- Purpose: a sliding joint between two swinging arms in a carrier's running gear. It passes a downward push of up to 200 N from one arm to the other.
- First arm: a 6 mm steel pin stands 7.5 mm out of its flat face. Datum: the pin's axis, at that face.
- Second arm: a tongue 6.5 mm thick, starting 2 mm from the datum face. It has a slot 16 mm long and 12 mm high, with 2.5 mm corners, centred on the pin.
- Motion: up to 1.5 mm along the slot and about 5° round the pin, at every bump in the floor.
- The joint must also keep the two arms from rubbing.
- Room: other parts pass 1 mm behind the tongue's far face.
- No grease: the hall is dusty and nobody services this joint.
- Needed: 200 a year.

With no grease and small, endless movements, the block should be a plastic that slides dry on steel and aluminium. I take acetal, milled from bar, with its bore reamed to 6.03 mm for the pin.

The shoe is 12 mm long and 11.9 mm high, so it slides with 0.1 mm of play and has 2 mm of travel each way, more than the 1.5 needed. On the pin the pressure is 200/(6 × 7.4) = 4.5 MPa, which acetal bears at this slow motion.

A flange of 18 x 16 mm fills the gap between the arms. At 1.8 mm thick it leaves 0.1 mm on each side, so the arms can't touch, and it is too high to pass through the slot. The block is 8.3 mm long overall and ends just inside the tongue's far face. Its leading edges have 0.5 mm chamfers to enter the slot.

CAD program (CadQuery, mm):

```python
"""Link block. It turns on the first arm's pin and slides in the slot of the second arm, the rocker; its flange lies between the two. Origin on the flange's back, 0.1 mm off the datum face; z points to the second arm."""

import cadquery as cq

LEAD_IN = 0.5
ROCKER_T = 15
LINK_BLOCK = 12
LINK_R = 2.5
LINK_PLAY = 0.1
LINK_FLANGE = (18, 16)
LINK_BORE = 6.03
LAP_T = 6.5
LAP_FACE = ROCKER_T / 2 - LAP_T

LINK_FLANGE_T = 2 * (LAP_FACE - LINK_PLAY)

flange = (
    cq.Workplane("XY")
    .box(*LINK_FLANGE, LINK_FLANGE_T, centered=(True, True, False))
    .edges("|Z")
    .fillet(LINK_R)
)
shoe = (
    cq.Workplane("XY")
    .box(LINK_BLOCK, LINK_BLOCK - LINK_PLAY, LINK_FLANGE_T + LAP_T, centered=(True, True, False))
    .edges("|Z")
    .fillet(LINK_R)
    .faces(">Z")
    .edges()
    .chamfer(LEAD_IN)
)

result = flange.union(shoe).faces(">Z").workplane(origin=(0, 0, 0)).hole(LINK_BORE)
```
